Two small leaves hang side by side as the muzzle of a toy rabbit, each on its own split peg, the pegs 12 mm apart. A child turns each leaf outward by up to 40 degrees from plumb, and it has to stay there. The peg is 5.45 mm at the root and 6 mm long, with a 5.8 mm bead between 4.8 and 5.0 mm from the block's face; a free peg of the same kind stands 12 mm to the outer side. The leaf may hang up to 24 mm below its peg, and 40,000 are made a year.

The neighbouring leaf sets the width. With pegs 12 mm apart, a root radius of 5.4 mm leaves 1.2 mm between the two. From there the leaf narrows to a 2.6 mm tip radius and ends 19.6 mm from the peg's centre. At 40 degrees it still passes the free peg.

The leaf weighs under a gram, so little grip is needed to hold its angle. The hole has a 5.7 mm seat where the 5.8 mm bead rests, which keeps the bead sprung and the leaf still.

At the hole it is 6 mm thick to suit the peg. Beyond that it thins toward 3 mm at the tip, and a triangular pocket leaves a floor of 1.5 mm, a little less toward the tip, so the ABS cools more evenly. The edges are rounded for small fingers. The mould has two plain halves parted at mid thickness, and the core forms the pocket, so no slide is needed.

A child can pull the leaf off its peg. It is 25 mm long and 10.8 mm wide, so it fits whole into the small-parts cylinder, 31.7 mm across, and a child under three could choke on it. The toy must be sold for three years and up, with the small-parts warning on its pack.

The model, in build123d:

```python
"""Muzzle link. A leaf that points along x from its hole, with a pocket in its face.

Its mid thickness lies on z = 0, so the block's face is at z = -3 and the pocket opens toward +z.
"""

import math
from functools import cache
from build123d import *

LEAD_IN = 0.3
HOLE_D = 5.5
RECESS_D, RECESS_DEPTH = 9, 1.5
GRIP_D, GRIP_L = 5.7, 0.8       # this seat keeps the bead sprung, so that a piece holds its angle on one peg
BEAM_T = 6
SEAT_MOUTH_D = 6.6
MUZZLE_R, MUZZLE_L, MUZZLE_TIP_R, MUZZLE_FLARE = 5.4, 17, 2.6, 18
MUZZLE_THINS, MUZZLE_TIP_T, MUZZLE_EDGE = 9, 3, 1.1     # the leaf thins toward its tip
MUZZLE_POCKET, MUZZLE_FLOOR = ((4.8, 3.6), (16.5, 0)), 1.5


def both(half):
    return -half, half


def turned(*outline):
    """A solid of revolution about z from (radius, z) corners."""
    with BuildPart() as part:
        with BuildSketch(Plane.XZ):
            Polygon(*outline, align=None)
        revolve(axis=Axis.Z)
    return part.part


def level(z, way=1):
    return Plane((0, 0, z), x_dir=(1, 0, 0), z_dir=(0, 0, way))


@cache
def peg_hole(grips=False):
    """The hole through a beam whose middle lies on z = 0: on each side a lead-in and a recess for the bead, or a seat that grips it."""
    top, floor = BEAM_T / 2, BEAM_T / 2 - RECESS_DEPTH
    seat = (GRIP_D / 2, floor), (GRIP_D / 2, floor + GRIP_L), (SEAT_MOUTH_D / 2, top)
    recess = (HOLE_D / 2 + LEAD_IN, floor), (RECESS_D / 2 - 0.1, floor), (RECESS_D / 2, top)
    half = [(HOLE_D / 2, floor - LEAD_IN), *(seat if grips else recess), (0, top)]
    return turned(*[(r, -z) for r, z in half[::-1]], *half)


def muzzle_pocket():
    (base, half), apex = MUZZLE_POCKET
    with BuildPart() as part:
        with BuildSketch(level(BEAM_T / 2, -1)) as mouth:
            Polygon((base, -half), apex, (base, half), align=None)
            fillet(mouth.vertices(), 0.7)
        extrude(amount=BEAM_T - MUZZLE_FLOOR, taper=1)
    return part.part


flare = math.radians(MUZZLE_FLARE)
tip = (MUZZLE_L + MUZZLE_TIP_R * math.sin(flare), MUZZLE_TIP_R * math.cos(flare))
with BuildSketch() as leaf:
    with BuildLine():
        ThreePointArc((0, MUZZLE_R), (-MUZZLE_R, 0), (0, -MUZZLE_R))
        for way in both(1):
            TangentArc((0, way * MUZZLE_R), (tip[0], way * tip[1]), tangent=(1, 0))
        ThreePointArc(tip, (MUZZLE_L + MUZZLE_TIP_R, 0), (tip[0], -tip[1]))
    make_face()
with BuildPart() as part:
    extrude(leaf.sketch, amount=BEAM_T / 2, dir=(0, 0, 1), taper=1)
    with BuildSketch(Plane.XZ):
        with BuildLine():
            end = MUZZLE_L + MUZZLE_TIP_R + 0.5
            fall = TangentArc((MUZZLE_THINS, BEAM_T / 2), (end, MUZZLE_TIP_T / 2), tangent=(1, 0))
            Polyline(fall @ 1, (end, BEAM_T), (MUZZLE_THINS, BEAM_T), fall @ 0)
        make_face()
    extrude(amount=MUZZLE_R, both=True, mode=Mode.SUBTRACT)
    fillet([edge for edge in part.edges() if edge.bounding_box().min.Z > 1 and edge.bounding_box().size.X > 0.1], MUZZLE_EDGE)
    mirror(about=Plane.XY)
    add(peg_hole(grips=True), mode=Mode.SUBTRACT)
    add(muzzle_pocket(), mode=Mode.SUBTRACT)

result = part.part
```
